We need the outer end cover for a wheel hub motor on a golf trolley. It turns with the wheel and holds the outer bearing on a fixed axle.

Take the motor drum's open face as the datum, outward positive. The drum has a centring rim 125.96 mm in diameter and 3 mm high, and six ears with M5 screws on a 148 mm circle. The bearing is a 6003, 35 mm outside, lying from 5 to 15 mm. The axle also ends at 15 mm.

A decorative cap is bonded over the cover later. Inside, it measures 134 mm at its rim, 5 mm from the datum, and 120 mm at its flat face, 20 mm from it.

A kerb puts about 210 N on this bearing. The motor's air gap is only 0.5 mm, so the bearing has to run true to the drum. Rain and wet grass are normal. Two go into each trolley, 6,000 a year.

What matters most is that the bearing seat runs true to the drum's rim, because the air gap is 0.5 mm. I die-cast the lid in A380 and turn the flange face, the 126 mm register and the bearing seat in one chucking, so they share one axis. The casting carries about 0.5 mm of stock on those faces.

The seat is 34.98 mm across, a press fit for the 35 mm bearing, and has a shoulder at 15 mm. Inside the shoulder the lid is hollowed to 17 mm, which leaves 2 mm before the axle's end.

The outer wall is a shallow dome, about 3 mm thick at the top, that follows the inside of the cap. It ends in a flat at 20 mm. Six ears with 5.5 mm holes match the drum's, on a flange 3.5 mm thick. The lid is powder coated against the wet, with the flange face, register and bearing seat masked: even 0.06 mm of powder on them would use up the register's 0.04 mm of clearance and spoil the press fit. The coating doesn't seal the joint, so a thin bead of silicone goes on the flange face, between the register and the screws, before the lid is screwed down.

The model, in CadQuery:

```python
"""Motor lid. z runs outward, and the drum's open face, the datum, lies at z = 60."""

import math
import cadquery as cq

TYRE_W = 72
CELL_DEPTH = 38
WHEEL_BOLTS = 6
WHEEL_BOLT_R = 74
EAR_R = 6
BEARING_OUT = 35
BEARING_W = 10
BEARING_Z = (1, 65)
BEARING_SEAT_D = BEARING_OUT - 0.02
FLANGE_Z, FLANGE_R = (TYRE_W + CELL_DEPTH) / 2, 69
MOUTH_Z, REGISTER_R, REGISTER_H = FLANGE_Z + 5, 63, 3
LID_FLANGE = 3.5
LID_TOP = 80
LID_R = 66.8
LID_SEAT_FLOOR = BEARING_Z[1] + BEARING_W
CAST_STOCK = 0.5
Z = cq.Vector(0, 0, 1)


def outline(on, corners, inset=0.0):
    """A closed wire through corners (x, y, radius), drawn in by inset."""
    corners = [(*c, 0)[:3] for c in corners]
    if sum(a[0] * b[1] - b[0] * a[1] for a, b in zip(corners, corners[1:] + corners[:1])) < 0:
        corners.reverse()
    points, bends = [cq.Vector(x, y, 0) for x, y, _ in corners], []
    for k, point in enumerate(points):
        a, b = (point - points[k - 1]).normalized(), (points[(k + 1) % len(points)] - point).normalized()
        turn = math.atan2(a.cross(b).z, a.dot(b))
        tip = point + Z.cross(a + b) * (inset / (1 + a.dot(b)))
        radius = corners[k][2] and corners[k][2] - math.copysign(inset, turn)
        reach = radius * math.tan(abs(turn) / 2)
        middle = tip + (b - a).normalized() * (radius * (1 / math.cos(turn / 2) - 1))
        bends.append((radius, tip - a * reach, middle, tip + b * reach))
    wire = on.moveTo(bends[-1][3].x, bends[-1][3].y)
    for radius, start, middle, end in bends:
        wire = wire.lineTo(start.x, start.y)
        if radius:
            wire = wire.threePointArc((middle.x, middle.y), (end.x, end.y))
    return wire.close()


def turned(profile):
    """A profile (radius, z, corner radius) revolved about z."""
    return outline(cq.Workplane("XZ"), profile).revolve(360, (0, 0, 0), (0, 1, 0))


def ear(parting, far):
    """A drafted ear on +x with its cored bolt hole."""
    tip = WHEEL_BOLT_R + EAR_R
    corners = [(FLANGE_R - 3.5, -8), (tip, -5, 5.5), (tip, 5, 5.5), (FLANGE_R - 3.5, 8)]
    wires = [outline(cq.Workplane("XY", origin=(0, 0, height)), corners, inset).val()
             for height, inset in ((parting, 0), (far, 0.25))]
    hole = cq.Solid.makeCone(5.9 / 2, 5.5 / 2, far - parting, cq.Vector(WHEEL_BOLT_R, 0, parting), Z)
    return cq.Workplane(obj=cq.Solid.makeLoft(wires, True)).cut(cq.Workplane(obj=hole))


DOME = [(LID_R, MOUTH_Z + LID_FLANGE, 0), (LID_R - 0.2, 68, 4), (60, LID_TOP, 2)]


def lid_casting():
    s, seat, under = CAST_STOCK, BEARING_OUT / 2, LID_TOP - 3
    lid = turned([(REGISTER_R - 0.3, MOUTH_Z - s), (FLANGE_R, MOUTH_Z - s), (FLANGE_R - 0.2, MOUTH_Z + LID_FLANGE), *DOME, (0, LID_TOP), (0, under), (14.8, under), (15, LID_SEAT_FLOOR - s),
                  (seat - 0.85, LID_SEAT_FLOOR - s), (seat - 0.3, BEARING_Z[1] - 0.5), (21.5, BEARING_Z[1] - 0.5, 0.8), (22.2, under, 1.5), (58, under, 2), (REGISTER_R - 0.6, 69, 3)])
    lug = ear(MOUTH_Z - s, MOUTH_Z + LID_FLANGE)
    for k in range(WHEEL_BOLTS):
        lid = lid.union(lug.rotate((0, 0, 0), (0, 0, 1), 360 / WHEEL_BOLTS * k))
    return lid


seat, floor = BEARING_SEAT_D / 2, MOUTH_Z + REGISTER_H + 0.5
machining = (
    cq.Workplane("XZ")
    .polyline([(0, MOUTH_Z - 2), (90, MOUTH_Z - 2), (90, MOUTH_Z), (REGISTER_R + 0.5, MOUTH_Z), (REGISTER_R, MOUTH_Z + 0.5), (REGISTER_R, floor), (seat, floor), (seat, LID_SEAT_FLOOR), (0, LID_SEAT_FLOOR)])
    .close()
    .revolve(360, (0, 0, 0), (0, 1, 0))
)

result = lid_casting().cut(machining)
```
